One side of a robot's tilting wrist housing hangs on this pivot, and a motor cable, a thin lead and an air hose pass through its middle, in a grommet for a 44 bore. The datum is the seat in the housing's ear, a recess of 90.04 diameter and 3 deep, with six M8 threads on a radius of 34 at ±40°, ±100° and ±160°. Outward from there, a lip seal for a 90 shaft lies at 6 to 14, a taper bearing of bore 90 at 15 to 38 with a 0.5 shim behind it, and a lip seal for a 105 shaft at about 39 to 51. Cables under a cover leave room out to 57. The joint swings ±130°, with up to 9 kN across the bearing and 1.5 kN of preload along it; no driving torque passes here. Yearly need: 400.

The pivot carries load but no torque, so it needs good seats more than strength. I turn it from C45 and grind the bearing seat and both seal tracks.

It is a 90 mm journal with a 105 flange, 52 long in all. The flange begins at 38.5, so it presses on the shim and sets the bearing's preload, and its rim is the track of the outer seal. The journal's end drops into the ear's recess, which takes the cross load off the screws.

The 44 bore suits the grommet. Six 9 mm holes run lengthwise through the wall, with 7.5 mm of metal inside them and 6.5 outside. At 9 kN, 26.5 mm from the ear, the bending is 240 N m, only about 4 MPa before the holes are counted. The outer end is dished to 86 diameter, 6 deep, for the screw heads. They are 8 high, so they stand 2 out of it, to 54, still short of the cables.

The model, in build123d:

```python
"""Hollow trunnion."""

import math
from dataclasses import dataclass, replace
from build123d import *

CONE_GRIP = 0.02
SHIM = 0.5  # nominal; each is picked for the preload of its pair of taper bearings
LEAD = 0.5  # lead-in chamfer
METRIC = {3: (0.5, 3.4, 5.5, 2.5, 6.5), 4: (0.7, 4.5, 7, 3, 8), 5: (0.8, 5.5, 8.5, 4, 10), 6: (1, 6.6, 10, 5, 11), 8: (1.25, 9, 13, 6, 15),
          10: (1.5, 11, 16, 8, 18), 12: (1.75, 13.5, 18, 10, 20), 16: (2, 17.5, 24, 14, 26), 24: (3, 26, 36, 19, 46)}
EAR_NEAR = (-76, -94)
CUT = Mode.SUBTRACT


def spot(axis, level, u=0.0, v=0.0):
    """The point at that level along an axis; u and v are the two other coordinates, in the order x, y, z."""
    return Vector({"X": (level, u, v), "Y": (u, level, v), "Z": (u, v, level)}[axis])


def polar(r, angle, centre=(0, 0)):
    return centre[0] + r * math.cos(math.radians(angle)), centre[1] + r * math.sin(math.radians(angle))


def revolved(profile, axis="Z", centre=(0, 0)):
    """The half section (r, level), revolved about an axis."""
    section = Face(Wire.make_polygon([spot(axis, level, centre[0], centre[1] - r) for r, level in profile]))
    return Solid.revolve(section, 360, Axis(spot(axis, 0, *centre), spot(axis, 1)))


def stepped(start, *steps):
    """One side of a half section from its steps (diameter, up to level)."""
    side = []
    for d, end in steps:
        side += [(d / 2, start), (d / 2, end)]
        start = end
    return side


def section(outside, inside=None, edge=LEAD):
    """A closed half section from its outer and inner side, both rising, with its square outer edges chamfered."""
    p = [Vector(*q) for q in outside + (inside or [(0, outside[0][1]), (0, outside[-1][1])])[::-1]]
    closed = []
    for before, here, after in zip(p[-1:] + p, p, p[1:] + p[:1]):
        a, b = here - before, after - here
        square = edge and here.X > 0 and a.normalized().cross(b.normalized()).Z > 0.999 and min(a.length, b.length) > 2.2 * edge
        closed += [here - a.normalized() * edge, here + b.normalized() * edge] if square else [here]
    return [(round(q.X, 3), round(q.Y, 3)) for q in closed]


@dataclass(frozen=True)
class Seat:
    """A flat face: the way it looks ("+Z", "-Y"), its level on that axis, and its middle."""
    way: str
    level: float
    centre: tuple = (0, 0)

    @property
    def sign(self):
        return 1 if self.way[0] == "+" else -1

    @property
    def out(self):
        return spot(self.way[1], self.sign)

    def point(self, u=0.0, v=0.0, above=0.0):
        return spot(self.way[1], self.level + self.sign * above, self.centre[0] + u, self.centre[1] + v)

    def place(self, u=0.0, v=0.0, above=0.0):
        return Plane(self.point(u, v, above), x_dir=spot(self.way[1], 0, 1, 0), z_dir=self.out).location

    def raised(self, by):
        return replace(self, level=self.level + self.sign * by)

    def flipped(self):
        return replace(self, way="+-"[self.sign > 0] + self.way[1])


FLAT = Seat("+Z", 0)


@dataclass(frozen=True)
class Holes:
    """Holes in a seat. kind: drill, ream or tap; sink: diameter and depth of a counterbore; proud: how far metal may stand above the seat."""
    seat: Seat
    points: tuple
    d: float
    depth: float
    kind: str = "drill"
    through: bool = True
    sink: tuple = ()
    proud: float = 0
    fine: float = 0

    @property
    def pitch(self):
        return self.fine or METRIC[self.d][0]

    @property
    def drill_d(self):
        return round(self.d - (self.pitch - 0.01 if self.kind == "tap" else (0.2 if self.d <= 13 else 0.5) * (self.kind == "ream")), 1)

    @property
    def drill_depth(self):
        return self.depth + (0 if self.through else 3 * self.pitch if self.kind == "tap" else 0.6 * (self.kind == "ream"))

    def tools(self):
        r, tip = self.drill_d / 2, -self.drill_depth
        full = -self.depth if self.kind == "tap" else tip
        side = stepped(self.proud, *([(self.sink[0], -self.sink[1])] if self.sink else []), (self.d, full))
        end = [(0, tip)] if self.through else [(r, full), (r, tip), (0, tip - 0.6 * r * (self.drill_d <= 25))]
        tool = revolved(list(dict.fromkeys([(0, self.proud), *side, *end])))
        return [tool.moved(self.seat.place(*p)) for p in self.points]


@dataclass(frozen=True)
class Bolts:
    """A pattern of socket screws. Its seat is the joint face, looking toward the heads; grip lies between that face and the heads."""
    points: tuple
    size: int
    length: int
    grip: float

    def tapped(self, seat, through=0):
        return Holes(seat, self.points, self.size, through or math.ceil(self.length - self.grip + 2 * METRIC[self.size][0]), "tap", bool(through))

    def clear(self, seat, thickness=0, proud=0):
        thickness = thickness or self.grip
        sink = (METRIC[self.size][4], thickness - self.grip) if thickness > self.grip or proud else ()
        return Holes(seat.raised(thickness), self.points, METRIC[self.size][1], thickness, sink=sink, proud=proud)


def machine(*features):
    """Takes bores, holes and marks out of the part that is being built."""
    for feature in features:
        add(feature.tools(), mode=CUT)


BALL_BEARINGS = {"623": (3, 10, 4), "6001": (12, 28, 8), "6203": (17, 40, 12), "6205": (25, 52, 15), "6207": (35, 72, 17), "61818": (90, 115, 13)}
TAPER_BEARINGS = {"30204": (20, 47, 15.25), "32918": (90, 125, 23), "32924": (120, 165, 29), "32928": (140, 190, 32)}
BEARINGS = BALL_BEARINGS | TAPER_BEARINGS


def cone_seat(name):
    return BEARINGS[name][0] + CONE_GRIP


NEAR_BEARING = -129
NEAR_SEAL = -143
TRUNNION_FLANGE = 105
EAR_PILOT = 3
TRUNNION_BORE = 44
NEAR_EAR = Seat("-Y", EAR_NEAR[1] + EAR_PILOT)
NEAR_EAR_SCREWS = Bolts(tuple(polar(34, side * a) for a in (40, 100, 160) for side in (1, -1)), 8, 60, 46)


def turned(profile, *features):
    with BuildPart() as piece:
        with BuildSketch(Plane.XZ):
            Polygon(*profile, align=None)
        revolve(axis=Axis.Z)
        machine(*features)
    return piece.part


TRUNNION_LENGTH = NEAR_EAR.level - NEAR_SEAL
TRUNNION_SECTION = section(stepped(0, (cone_seat("32918"), NEAR_EAR.level - NEAR_BEARING + SHIM), (TRUNNION_FLANGE, TRUNNION_LENGTH)), stepped(0, (TRUNNION_BORE, NEAR_EAR_SCREWS.grip), (86, TRUNNION_LENGTH)), 1)
TRUNNION_HOLES = replace(NEAR_EAR_SCREWS.clear(FLAT), seat=FLAT.flipped())


def through(thickness, points, d, kind="drill", **more):
    return Holes(Seat("+Z", thickness), tuple(points), d, thickness, kind, **more)


result = turned(TRUNNION_SECTION, TRUNNION_HOLES)
```
